A small rover drives over loose dune sand on two wheels. This is the right one. Distances run outward along the axle from the rover's middle, in mm.

- Rolling radius 75, without bumps on hard ground. Nothing beyond 140.
- Hub: 32 flange with its face at 113, pilot 10 x 2.5, four M3 threads on a 25 circle at 45° to the vertical.
- Body collar: 125 across, ending at 95. Sand that gets between must find its way out.
- Drive housing: 70 foot with screw heads up to 99.4, then a 26 nose.
- A snap-in cover hides the screws. It is 37.6 across, with its underside at 117. Its six legs, every 60°, are 5 wide, lie at radius 17.6 to 18.8 and hook behind an edge at 104.
- Load: 8.4 N of weight; 1.15 N m when jammed.
- Three a year.

Three a year rule out a mould, so the wheel is printed in PETG on its outer rim, with the hub's seat on top. Everything inside the rim then starts 7 to 10 mm above the bed, and is printed on support. So are the undersides of the ribs outside the drum, which rise at less than 45° for most of their length.

The drum is 140 mm across and 37 mm wide. Eight crescent ribs, 5 mm high, bring it to 150. Each spans 50° of the 45° pitch, so the next one bears before the last lets go.

The drum starts at 90 and overlaps the collar by 5 mm. Its bore is 130 at the mouth, 2.5 mm clear of the collar all round, and narrows inward by 7°. As the wheel turns, sand slides toward the mouth and drops out.

A 2.4 mm web carries a seat 4 mm thick. In a jam each of its countersunk screws takes 1.15 / (4 x 0.0125) = 23 N. A tube of 38 bore runs back from the seat to 104; its end is the edge for the cover's hooks, and six slots let the legs through.

The model, in FreeCAD:

```python
"""Right wheel."""

import math
import FreeCAD as App
import Part
from FreeCAD import Vector

M3_CLEAR = 3.4
M3_SINK = 6.8
LEAD_IN = 0.4
GAP = 0.2  # on each side, between printed faces that fit or pass each other
WHEEL_R, DRUM_R, BORE_R = 75, 70, 65
WHEEL_IN, WHEEL_OUT = 90, 127
WEB_OUT = 118
WEB_T = 2.4
BORE_TAPER = 7  # the inboard bore widens toward its mouth, so that the turning wheel pours its sand out
RIBS, RIB_PHASE, RIB_L = 8, 7, 63.5
RIB_NOSE, RIB_NOSE_FOCUS = 35.5, 1.8  # parabola of a rib's rounded face, which trails as the rover drives forward
RIB_HOLLOW, RIB_HOLLOW_FOCUS = 26.5, 1.25  # parabola of its hollow face, which leads and pushes the sand
WHEEL_BOSS_R, WHEEL_BOSS_OUT, DISC_SEAT_R = 24, 120, 19
WHEEL_SEAT_IN, WHEEL_SEAT_OUT = 113, 117
SHROUD_IN, SHROUD_R = 104, 21.4
LEG_ANGLES = range(0, 360, 60)
LEG_W = 5
LEG_T = 1.2
FLANGE_PCD = 25
FLANGE_ANGLES = (45, 135, 225, 315)
HUB_PILOT_D = 10
ORIGIN, Z = Vector(0, 0, 0), Vector(0, 0, 1)


def ring_of(diameter, angles, z):
    return [Vector(diameter / 2 * math.cos(math.radians(a)), diameter / 2 * math.sin(math.radians(a)), z) for a in angles]


def turned(points):
    """Revolves an outline of (radius, z) about z."""
    outline = [Vector(r, 0, z) for r, z in points]
    return Part.Face(Part.makePolygon(outline + outline[:1])).revolve(ORIGIN, Z, 360)


def countersink(places, depth):
    """Holes for ISO 10642 M3."""
    sink = (M3_SINK - M3_CLEAR) / 2
    tools = []
    for p in places:
        tools.append(Part.makeCylinder(M3_CLEAR / 2, depth, p - Z * depth))
        tools.append(Part.makeCone(M3_CLEAR / 2, M3_SINK / 2, sink, p - Z * sink))
    return tools


def parabola(apex, focus, wide):
    """An arc in the YZ plane, reaching wide to each side of the wheel's middle."""
    middle = (WHEEL_IN + WHEEL_OUT) / 2
    back = apex - wide ** 2 / (4 * focus)
    curve = Part.BezierCurve()
    curve.setPoles([Vector(0, back, middle - wide), Vector(0, 2 * apex - back, middle), Vector(0, back, middle + wide)])
    return curve.toShape()


def rib_outline():
    """A crescent between two parabolas, as wide as the drum."""
    tail = RIB_NOSE - RIB_L
    nose = parabola(RIB_NOSE, RIB_NOSE_FOCUS, (WHEEL_OUT - WHEEL_IN) / 2)
    hollow = parabola(RIB_HOLLOW, RIB_HOLLOW_FOCUS, math.sqrt(4 * RIB_HOLLOW_FOCUS * (RIB_HOLLOW - tail)))
    outer = Part.makePolygon([nose.Vertexes[1].Point, Vector(0, tail, WHEEL_OUT), hollow.Vertexes[1].Point])
    inner = Part.makePolygon([hollow.Vertexes[0].Point, Vector(0, tail, WHEEL_IN), nose.Vertexes[0].Point])
    return Part.Face(Part.Wire([nose] + outer.Edges + [hollow] + inner.Edges))


rib = rib_outline().extrude(Vector(WHEEL_R + 1, 0, 0))
ring = turned([(DRUM_R - 1, 0), (WHEEL_R, 0), (WHEEL_R, WHEEL_OUT + 1), (DRUM_R - 1, WHEEL_OUT + 1)])
rib = rib.common(ring.rotated(ORIGIN, Z, 180))  # keeps the ring's seam off the rib

web_in, pilot = WEB_OUT - WEB_T, HUB_PILOT_D / 2 + GAP
throat = BORE_R - (web_in - WHEEL_IN) * math.tan(math.radians(BORE_TAPER))
wheel = turned([(DISC_SEAT_R, SHROUD_IN), (SHROUD_R, SHROUD_IN),
                (SHROUD_R, WHEEL_SEAT_IN - 2), (SHROUD_R + 6, web_in), (throat, web_in),
                (BORE_R, WHEEL_IN + LEAD_IN), (BORE_R + LEAD_IN, WHEEL_IN), (DRUM_R, WHEEL_IN), (DRUM_R, WHEEL_OUT),
                (BORE_R, WHEEL_OUT), (BORE_R, WEB_OUT), (WHEEL_BOSS_R, WEB_OUT), (WHEEL_BOSS_R, WHEEL_BOSS_OUT - LEAD_IN),
                (WHEEL_BOSS_R - LEAD_IN, WHEEL_BOSS_OUT), (DISC_SEAT_R + LEAD_IN, WHEEL_BOSS_OUT),
                (DISC_SEAT_R, WHEEL_BOSS_OUT - LEAD_IN)])
ribs = [rib.rotated(ORIGIN, Z, RIB_PHASE + i * 360 / RIBS) for i in range(RIBS)]

# the seat's plate, which closes the boss
seat = turned([(pilot + LEAD_IN, WHEEL_SEAT_IN), (DISC_SEAT_R, WHEEL_SEAT_IN), (DISC_SEAT_R, WHEEL_SEAT_OUT),
               (pilot, WHEEL_SEAT_OUT), (pilot, WHEEL_SEAT_IN + LEAD_IN)])
seat_t = WHEEL_SEAT_OUT - WHEEL_SEAT_IN
for tool in countersink(ring_of(FLANGE_PCD, FLANGE_ANGLES, WHEEL_SEAT_OUT), seat_t):
    seat = seat.cut(tool)

# slots for the disc's legs
slot_w = LEG_W + 4 * GAP
slot = Part.makeBox(DISC_SEAT_R + 1, slot_w, seat_t, Vector(0, -slot_w / 2, WHEEL_SEAT_IN))
slot = slot.cut(Part.makeCylinder(DISC_SEAT_R - 2 * LEG_T, seat_t + 2, Vector(0, 0, WHEEL_SEAT_IN - 1)))
for a in LEG_ANGLES:
    seat = seat.cut(slot.rotated(ORIGIN, Z, a))

result = wheel.multiFuse([seat] + ribs).removeSplitter()
Part.show(result)
```
